- Moving core of an oil dashpot that delays a circuit breaker's overload trip. A coil draws it up to a steel cap, and a spring sends it back.
- Sealed brass tube: 8.3 mm bore, 40.3 mm from floor to cap, filled with 500 cSt silicone oil. The axis is horizontal in use.
- Heights are from the tube's floor, where the plunger rests. Its stroke to the cap is 10 mm.
- The coil surrounds the tube from 14.5 to 42.7 mm. The magnet frame's steel plate surrounds it from 10 to 11.5 mm.
- Return spring: 3 mm outside, 0.25 mm wire, 32 coils in all, 26.4 mm free, 0.063 N/mm. Its far end sits 1 mm inside the cap. It must hold about 0.35 N at rest and never close solid.
- At 130 A the stroke should take minutes.
- Needed: 200,000 a year.

Oil can pass only between plunger and bore, so the diameter sets the delay and the length sets the stroke.

- **Diameter:** 8.1 mm, a gap of 0.1 mm all round. The delay falls with about the cube of this gap, so it is the size to control. The estimate of up to 18 minutes at 130 A is still to be tested.
- **Length:** 30.3 mm, which leaves the 10 mm stroke. Against the cap, its foot is level with the underside of the magnet frame's plate, so steel still bridges from plate to cap when the pull matters most.
- **Spring bore:** 3.3 mm wide and 9.8 mm deep. At rest the spring is 20.8 mm long and pushes (26.4 − 20.8) × 0.063 = 0.35 N. At the cap it still has 10.8 mm, against 32 × 0.25 = 8 mm solid.
- **Foot:** a 0.5 mm chamfer leads it into the tube.

Soft low-carbon steel carries the magnetic flux and heads cold, bore included. It needs no plating, as it lives in oil.

CAD program (FreeCAD, mm):

```python
"""Plunger."""

import FreeCAD as App
import Part
from FreeCAD import Vector

POT_Z = (10, 55.8)
POT_FLOOR = 1
CAP_L = 4.5
PLUNGER_D, PLUNGER_CHAMFER, STROKE = 8.1, 0.5, 10
PLUNGER_SEAT = (3.3, 9.8)
PLUNGER_Z = POT_Z[0] + POT_FLOOR
CAP_Z = POT_Z[1] - CAP_L
PLUNGER_L = CAP_Z - STROKE - PLUNGER_Z

plunger = Part.makeCylinder(PLUNGER_D / 2, PLUNGER_L)
bottom_edges = [e for e in plunger.Edges if e.CenterOfMass.z < 0.01]
plunger = plunger.makeChamfer(PLUNGER_CHAMFER, bottom_edges)

seat_d, seat_depth = PLUNGER_SEAT
seat = Part.makeCylinder(seat_d / 2, seat_depth, Vector(0, 0, PLUNGER_L - seat_depth))

result = plunger.cut(seat)
Part.show(result)
```
